This casing collects a water pump's flow from the impeller, holds both pipes and stands on the plinth. It stays there when the motor is drawn off backwards. Datum: shaft axis, z = 0 at the delivery pipe's centre line, z rising toward the motor.

- Pipes: G4 female; suction face at z −72, delivery face 210 mm above the axis.
- Plinth: 160 mm below; M12 bolts at x ±106, z −27.
- Impeller: 140 mm across, outlet z 6 to 30, anticlockwise from the inlet; 100 mm neck, z −28 to −15, sealed by a 0.25 mm radial gap.
- Backplate: 213.92 mm rim, z 62 to 78, with O-ring; then a 230 × 4.05 mm flange, which stands 0.05 mm proud of the casing so that the bolts clamp it.
- Motor bracket, z 82: six M10 on a 246 mm circle at 0, 50, 130, 180, 240, 300°.
- G3/8 fill and drain plugs.

Water: 2,000 l/min, 70 °C, 10 bar; emptied before frost. Width at most 330 mm. 5,000 a year.

Pipes, plinth and impeller all meet in this piece, and its passages are curved and closed, so I make it as one cored sand casting in iron.

The scroll's passage grows from 13 mm radius near the tongue to 32 mm, and the neck widens further toward the delivery port. The water slows there and gains pressure. The tongue has a 10 mm nose radius and stands 13 mm clear of the impeller.

At 10 bar the backplate is pushed back with π × 107² × 1 N/mm² = 36 kN, or 6 kN a bolt, so each bolt gets a solid boss. Walls are about 10 mm. I estimate 60 N/mm² at the tongue against a strength of 250, still to be pressure-tested.

The 214 mm register leaves the backplate 0.04 mm of radial play, and the neck bore is 100.5 mm. The 14 mm foot slots open to the front, so the casing slides onto bolts left in the plinth. An 8.5 mm hole drains the space behind the impeller into the scroll.

CAD program (FreeCAD, mm):

```python
"""Casing."""

from math import cos, radians, sin, tan

import FreeCAD as App
import Part
from FreeCAD import Vector

AXIS_HEIGHT, INLET_Z, OUTLET_Y, CASING_BACK = 160, -72, 210, 82
PORT_R, COLLAR_H = 68.5, 36
G4_D = 113.03
G4_DEPTH = 32
G4_RUN_OUT = 4
G38_D = 16.66
G38_DEPTH = 24
G38_SEAT = 27
G38_DRILL = 15.25
G38_DRILLED = 44
DRUM_R = 120
REGISTER_R, REGISTER_DEPTH, THROAT_R = 107, 25, 73
TONGUE_R, TONGUE_ANGLE, TONGUE_NOSE = 83, 89, 10  # 13 clear of the impeller
CORED_PORT_R, CORED_BACK_R = 52.5, 104
WEEP_D, WEEP_Y, WEEP_Z, WEEP_DEPTH = 8.5, -90, 45, 25  # drains the room behind the impeller into the scroll
SPIRAL = [(120, 55, 12, 22), (90, 69, 12, 23), (45, 77, 11, 24), (0, 83, 10, 26), (-30, 88, 9, 29),
          (-60, 94, 7, 31.5), (-90, 100, 5, 34), (-120, 104, 3, 37), (-150, 106, 1, 40), (-180, 108, 0, 43)]
NECK = [(-100, 43, -22, 44), (-77, 81, -37, 45), (-46, 112, -35, 46.5), (-21, 139, -20, 48), (-6, 170, 0, 52)]
SPIRAL_CORE = [(90, 67, 15, 13), (45, 75, 14.5, 15.5), (0, 82, 12.5, 17), (-30, 87, 11, 19.5), (-60, 93, 9, 22),
               (-90, 99, 6.5, 24), (-120, 103, 4.5, 26.5), (-150, 105.5, 2, 29), (-180, 107.5, 0.5, 32)]
NECK_WALL = 10
BOLT_R, BOLT_ANGLES, BOLT_DEPTH = 123, (0, 50, 130, 180, 240, 300), 25
FILL_X, FILL_Y, FILL_Z, FILL_BOSS_R = -115, 119, 5, 17
DRAIN_Y, DRAIN_Z, DRAIN_PAD = -114, -33, 31
FOOT_IN, FOOT_OUT, FOOT_FRONT, FOOT_BACK, FOOT_T, FOOT_STOCK = 76, 142, 41, 22, 13, 3.5
SLOT_SPAN, SLOT_W, SLOT_Z = 212, 14, -27  # for M12 anchor bolts
EYE_R = 45
NECK_R = 50
RING_GAP = 0.25
IMPELLER_L = 70
ENTRY_L, ENTRY_W = 1.5, 0.85  # 30 degree lead-in of the neck bore
RIM_FRONT = -41
SHROUD_BEND = 16
FLANGE_R = 115
FLANGE_SUNK = 4
SEAL_HEAD_L = 25
SEAT_L = 8
POCKET_Z = -7
FLANGE_Z = CASING_BACK - FLANGE_SUNK
HUB_Z = CASING_BACK + POCKET_Z - SEAT_L - SEAL_HEAD_L
X, Y, Z = Vector(1, 0, 0), Vector(0, 1, 0), Vector(0, 0, 1)


def polar(r, angle):
    return r * cos(radians(angle)), r * sin(radians(angle))


def around(r, angles, z=0):
    return [App.Placement(Vector(*polar(r, a), z), App.Rotation(Z, a)) for a in angles]


def level(x, y, z):
    """A placement that faces up, on a piece that lies on the shaft."""
    return App.Placement(Vector(x, y, z), App.Rotation(X, -90))


def outline(*corners, inset=0):
    """A polygon; a third number rounds that corner. Only convex ones take an inset."""
    points = [Vector(c[0], c[1], 0) for c in corners]
    count = len(points)
    bends = []
    for i, corner in enumerate(corners):
        if len(corner) == 2 and inset == 0:
            bends.append((points[i],))
            continue
        to_last = (points[i - 1] - points[i]).normalize()
        to_next = (points[(i + 1) % count] - points[i]).normalize()
        inward = (to_last + to_next).normalize()
        half = to_last.getAngle(to_next) / 2
        point = points[i] + inward * (inset / sin(half))
        if len(corner) == 3:
            radius = corner[2] - inset
            run = radius / tan(half)
            middle = point + inward * (radius / sin(half) - radius)
            bends.append((point + to_last * run, middle, point + to_next * run))
        else:
            bends.append((point,))
    edges = []
    for i, bend in enumerate(bends):
        if len(bend) == 3:
            edges.append(Part.Arc(*bend).toShape())
        edges.append(Part.LineSegment(bend[-1], bends[(i + 1) % count][0]).toShape())
    return Part.Face(Part.Wire(edges))


def slot(span, width, inset=0):
    """A slot along x; span is between the centres of its ends."""
    x, r = span / 2, width / 2 - inset
    return Part.Face(Part.Wire([
        Part.LineSegment(Vector(-x, -r, 0), Vector(x, -r, 0)).toShape(),
        Part.Arc(Vector(x, -r, 0), Vector(x + r, 0, 0), Vector(x, r, 0)).toShape(),
        Part.LineSegment(Vector(x, r, 0), Vector(-x, r, 0)).toShape(),
        Part.Arc(Vector(-x, r, 0), Vector(-x - r, 0, 0), Vector(-x, -r, 0)).toShape()]))


def drafted(depth, taper, profile, *sizes):
    """A prism along z of an outline or a slot; it narrows with a positive taper."""
    inset = abs(depth) * tan(radians(taper))
    far = profile(*sizes, inset=inset).OuterWire.translated(Vector(0, 0, depth))
    return Part.makeLoft([profile(*sizes).OuterWire, far], True, True)


def revolved(*corners):
    """The solid of an outline of (radius, z) about z."""
    return outline(*corners).rotated(Vector(), X, 90).revolve(Vector(), Z, 360)


def blended(a, b, radius):
    """Two bodies as one, with a fillet along the curves where they meet."""
    both = a.fuse(b).Solids[0]
    old = Part.makeCompound(a.Edges + b.Edges)
    edges = []
    for e in both.Edges:
        if e.Degenerated or isinstance(e.Curve, (Part.Line, Part.LineSegment)):
            continue
        middle = Part.Vertex(e.valueAt((e.FirstParameter + e.LastParameter) / 2))
        if middle.distToShape(old)[0] > 0.001:
            edges.append(e)
    return both.makeFillet(radius, edges)


def volute(spiral, neck=(), inset=0):
    """A length of the spiral, and its run on to the outlet."""
    rows = [(*polar(r, a), z, a, size) for a, r, z, size in spiral] + [(x, y, 0, a - 180, size - inset) for x, y, a, size in neck]
    wires = []
    for x, y, z, a, size in rows:
        wire = Part.Wire(Part.makeCircle(size))
        turn = App.Rotation(Vector(*polar(-1, a), 0), Vector(0, 0, -1), Vector(*polar(1, a - 90), 0), "ZXY")
        wire.Placement = App.Placement(Vector(x, y, z), turn)
        wires.append(wire)
    return Part.makeLoft(wires, True, False, False, 8)


def foot():
    sole, top = -AXIS_HEIGHT - FOOT_STOCK, FOOT_T - AXIS_HEIGHT
    sections = []
    for z in (-FOOT_FRONT, 0, FOOT_BACK):  # sole with its outer and inner rib, drafted both ways
        d = abs(z) * tan(radians(1.1))
        section = outline((FOOT_IN + d, sole + d), (FOOT_OUT - d, sole + d), (FOOT_OUT - d, top), (101 - d, -40 - d), (94 + d, -40 - d),
                          (FOOT_OUT - 7 + 1.5 * d, top - d, 3), (FOOT_IN + 9, top - d, 3), (49 - d, -115 - d), (40 + 3 * d, -115 - d), (FOOT_IN + d, top + d))
        sections.append(section.OuterWire.translated(Vector(0, 0, z)))
    part = Part.makeLoft(sections, True, True)
    front = outline((-32, top - 1), (-19, -126, 20), (-5, -35), (-50, -35), (-50, top - 1.4)).rotated(Vector(), Y, -90)
    part = part.cut(front.extrude(Vector(FOOT_OUT + 1, 0, 0)))
    part = part.makeFillet(1.5, [e for e in part.Edges if e.BoundBox.ZMax < -FOOT_FRONT + 0.01])
    web = outline((FOOT_IN + 6, top - 2), (FOOT_OUT - 3, top - 2), (98, -42), (80, -42), (45, -116))
    return part.fuse(web.translated(Vector(0, 0, -3.5)).extrude(Vector(0, 0, 7)))


def casing_body():
    start, scroll = volute(SPIRAL[:4]), volute(SPIRAL[3:], NECK)
    collar = revolved((0, 142), (30, 142), (PORT_R, OUTLET_Y - COLLAR_H, 5), (PORT_R, OUTLET_Y), (0, OUTLET_Y)).rotated(Vector(), X, -90)
    inlet = revolved((0, INLET_Z), (PORT_R, INLET_Z), (77, 60), (0, 60)).rotated(Vector(), Z, 60)
    fill_boss = drafted(-70, -1.5, slot, 30, 2 * FILL_BOSS_R).transformed(level(FILL_X + 15, FILL_Y, FILL_Z).toMatrix())
    body = blended(inlet, blended(blended(scroll, collar, 10), fill_boss, 3), 7)
    drum = revolved((0, 16), (87, 16), (DRUM_R + 0.5, 49, 8), (DRUM_R, CASING_BACK), (0, CASING_BACK))
    for place in around(BOLT_R - 11, BOLT_ANGLES, CASING_BACK):  # bolt bosses; the long ones run into the scroll
        boss = drafted(-65 if place.Base.x < 0 else -34, -1, slot, 22, 21)
        drum = drum.fuse(boss.transformed(place.toMatrix()))
    right = foot()
    pieces = [start, drum.removeSplitter(), right, right.mirror(Vector(), X)]
    h = DRAIN_PAD / 2
    pad = drafted(-DRAIN_Z, -2, outline, (-h, DRAIN_Y - h, 4), (h, DRAIN_Y - h, 4), (h, DRAIN_Y + h, 4), (-h, DRAIN_Y + h, 4))
    pieces.append(pad.translated(Vector(0, 0, DRAIN_Z)))
    for depth in (3, -3):  # gusset under the neck
        pieces.append(drafted(depth, 10, outline, (58, 67), (24, 138), (0, 138), (0, 67)))
    for reach, depth in ((20, 48), (-3, -13)):  # the crotch under the neck is solid and backs the tongue
        pieces.append(drafted(depth, 2, outline, (-45, 60), (reach, 60), (reach, 118, 8), (-45, 118)))
    # arrow that shows the rotation
    arrow = outline(polar(81, 73), polar(82, 84), polar(85, 84), polar(84, 94), polar(87, 94), polar(88, 84), polar(91, 84))
    pieces.append(arrow.extrude(Vector(0, 0, -20)).common(start.translated(Vector(0, 0, -1.5))))
    for piece in pieces:
        body = body.fuse(piece)
    return body


def tongue_nose():
    """The water round the tongue: it leaves a round nose with wide roots"""
    n, flank = TONGUE_NOSE, 18
    section = outline((n, -2, 13), (n + 56, -2, 13), (n + 56, 32, 13), (n, 32, 13)).rotated(Vector(), X, 90)
    bend = section.revolve(Vector(), Z, 90)
    water = bend.multiFuse([section.extrude(Vector(0, -flank, 0)),
                            section.rotated(Vector(), Z, 90).extrude(Vector(-flank, 0, 0))]).removeSplitter()
    place = App.Placement(Vector(*polar(TONGUE_R + n, TONGUE_ANGLE), 0), App.Rotation(Z, 165))
    return water.transformed(place.toMatrix())


def waterway():
    """The cored room of the casing"""
    room = revolved((0, INLET_Z), (CORED_PORT_R, INLET_Z), (CORED_PORT_R, -39), (EYE_R - 3, -33), (EYE_R - 3, -27), (NECK_R - 3, -26),
                    (NECK_R - 3, RING_Z + 2), (54, RING_Z + 2, 2), (61, -3, 4), (THROAT_R, -2.5, 3),
                    (THROAT_R, 39), (92, 40, 6), (CORED_BACK_R, 52, 6), (CORED_BACK_R, CASING_BACK), (0, CASING_BACK))
    # throat from the impeller's rim into the scroll
    room = room.fuse(revolved((0, 0), (90, 0, 10), (90, 33, 6), (0, 33)).translated(Vector(-10, -6, 0)))
    room = room.fuse(tongue_nose())
    room = room.fuse(volute(SPIRAL_CORE, NECK, NECK_WALL))
    outlet = revolved((0, 152), (27, 152), (CORED_PORT_R, 173), (CORED_PORT_R, OUTLET_Y), (0, OUTLET_Y))
    return room.fuse(outlet.rotated(Vector(), X, -90))


def port(face, way, d=G4_D):
    """(radius, place) of a G4 port from its face inward: thread, run-out and shoulder."""
    end, wide = G4_DEPTH + G4_RUN_OUT, G4_D / 2 + 0.25
    steps = [(d / 2, 0), (d / 2, G4_DEPTH), (wide, G4_DEPTH), (wide, end - 1.5), (wide - 1, end), (CORED_PORT_R - 1, end)]
    return [(r, face + way * depth) for r, depth in steps]


NECK_BORE_R, NECK_BORE_Z, RING_Z = NECK_R + RING_GAP, HUB_Z - IMPELLER_L - 1.5, HUB_Z + RIM_FRONT - SHROUD_BEND
NECK_BORE = [(EYE_R, NECK_BORE_Z - 2), (EYE_R, NECK_BORE_Z), (NECK_BORE_R, NECK_BORE_Z), (NECK_BORE_R, RING_Z),
             (NECK_BORE_R + 2 * ENTRY_W, RING_Z + 2 * ENTRY_L)]
REGISTER = [(REGISTER_R, CASING_BACK - REGISTER_DEPTH), (REGISTER_R, FLANGE_Z - 2.5), (REGISTER_R + 1, FLANGE_Z),
            (FLANGE_R + 0.5, FLANGE_Z), (FLANGE_R + 0.5, CASING_BACK)]


def bore(profile):
    return revolved((0, profile[0][1]), *profile, (0, profile[-1][1]))


cuts = [waterway(), bore(port(INLET_Z, 1) + NECK_BORE), bore(REGISTER), bore(port(OUTLET_Y, -1)).rotated(Vector(), X, -90)]
cuts.append(Part.makeCylinder(G38_SEAT / 2, 10, Vector(FILL_X, FILL_Y, FILL_Z), Y))
for place in around(BOLT_R, BOLT_ANGLES, CASING_BACK):
    cuts.append(Part.makeCylinder(5, BOLT_DEPTH, place.Base, -Z))
cuts.append(Part.makeCylinder(WEEP_D / 2, WEEP_DEPTH, Vector(0, WEEP_Y, WEEP_Z), -Z))
for point, way in ((Vector(FILL_X, FILL_Y, FILL_Z), -Y), (Vector(0, DRAIN_Y, DRAIN_Z), Z)):
    cuts.append(Part.makeCylinder(G38_DRILL / 2, G38_DRILLED, point, way))
    cuts.append(Part.makeCylinder(G38_D / 2, G38_DEPTH, point, way))
cuts.append(Part.makeBox(300, 10, 100, Vector(-150, -AXIS_HEIGHT - 10, -50)))
for x in (-SLOT_SPAN / 2, SLOT_SPAN / 2):
    place = level(x, -AXIS_HEIGHT, SLOT_Z - 10) * App.Placement(Vector(), App.Rotation(Z, 90))
    cuts.append(slot(20, SLOT_W).extrude(Vector(0, 0, FOOT_T + 1)).transformed(place.toMatrix()))

casing = casing_body()
for tool in cuts:
    casing = casing.cut(tool)

result = casing
Part.show(result)
```
